We need a hollow stem that carries a suction cup on a robot gripper and brings it its vacuum. It passes through an 18.5 mm hole in a 6 mm plate. Take the plate's top as zero. The cup screws in from below with a G1/4 male thread, 9.5 mm long, and its seat should lie 20 mm down. A G1/8 banjo bolt with 6 mm of thread comes in from above, and the 18 mm banjo ring has to stand clear of whatever fixes the stem. The fitter must be able to shift the cup by at least 4 mm up or down, and to hold the stem still while he tightens cup and banjo. The cup pulls with 95 N, at 0.8 bar of vacuum. Twelve a year, used indoors and dry.

Height setting decides the form: an 18 mm stem threaded M18×1, with a thin nut on each side of the plate. It is 38 mm long, from 20 mm below the plate's top to 18 mm above. With 4 mm nuts there are 5 mm between the lower nut and the collar, and the stem can drop about 13 mm. Right above the collar the M18×1 ends in a relief groove, 2 mm wide and 16.4 mm in diameter. Without it the thread would run out 2 to 3 mm above the collar and the nut would stop there. That would leave a rise of 2 to 3 mm, 1 to 2 mm short of the 4 mm needed. With the groove the nut runs on to the collar, and the stem can rise the full 5 mm; about two of the nut's four turns still hold it there, ample for 95 N.

I turn it from 6061-T6, since all but two faces are round. The foot is a 22 mm collar, 5 mm high, with two flats milled 19 mm apart for a spanner. Its face gives the cup's sealing washer a seat.

The G1/4 thread is 11.5 mm deep and the G1/8 thread 7 mm, each with two pitches of plain hole below, and a 6 mm bore joins them. Above the collar, about 1.8 mm of wall is left between the G1/4 thread and the root of the M18, and 1.6 mm in the relief groove. For 95 N that is ample.

CAD program (CadQuery, mm):

```python
"""Cup stem. z = 0 is the top of the plate that carries it (the bridge), and z points up. A nut on each side of the plate sets the cup's height; the collar has flats for a spanner."""

import cadquery as cq

G18, G14 = 9.728, 13.16  # ISO 228 pipe threads G1/8 and G1/4
PITCH = {G18: 0.907, G14: 1.337}
RUN_OUT = 2  # pitches of plain hole under a blind thread
BRIDGE_T = 6
PIPE_THREAD = 7
STEM_D = 18
STEM_TOP = 18
STEM_COLLAR = 22
STEM_DROP = 14
STEM_BORE = 6
STEM_THREAD = 11.5
STEM_EDGE = 0.8
STEM_COLLAR_H, STEM_FLATS = 5, 19
STEM_RELIEF_D, STEM_RELIEF_W = 16.4, 2  # thread relief above the collar, so that the lower nut runs on to it


def tap_drill(d):
    return round(d - PITCH[d] + 0.01, 1)


def blind_thread(body, face, d, depth):
    body = body.faces(face).workplane(origin=(0, 0, 0)).hole(d, depth)
    return body.faces(face).workplane(origin=(0, 0, 0)).hole(tap_drill(d), depth + RUN_OUT * PITCH[d])


foot = -BRIDGE_T - STEM_DROP
shoulder = foot + STEM_COLLAR_H
stem = (
    cq.Workplane("XZ")
    .polyline([
        (STEM_BORE / 2, foot),
        (STEM_COLLAR / 2 - STEM_EDGE, foot),
        (STEM_COLLAR / 2, foot + STEM_EDGE),
        (STEM_COLLAR / 2, shoulder),
        (STEM_RELIEF_D / 2, shoulder),
        (STEM_RELIEF_D / 2, shoulder + STEM_RELIEF_W),
        (STEM_D / 2, shoulder + STEM_RELIEF_W),
        (STEM_D / 2, STEM_TOP - STEM_EDGE),
        (STEM_D / 2 - STEM_EDGE, STEM_TOP),
        (STEM_BORE / 2, STEM_TOP),
    ])
    .close()
    .revolve(360, (0, 0, 0), (0, 1, 0))
)
flats = (
    cq.Workplane("XY", origin=(0, 0, foot))
    .rarray(1, STEM_FLATS + STEM_COLLAR, 1, 2)
    .rect(STEM_COLLAR, STEM_COLLAR)
    .extrude(STEM_COLLAR_H)
)
stem = stem.cut(flats)
stem = blind_thread(stem, ">Z", G18, PIPE_THREAD)
stem = blind_thread(stem, "<Z", G14, STEM_THREAD)

result = stem
```
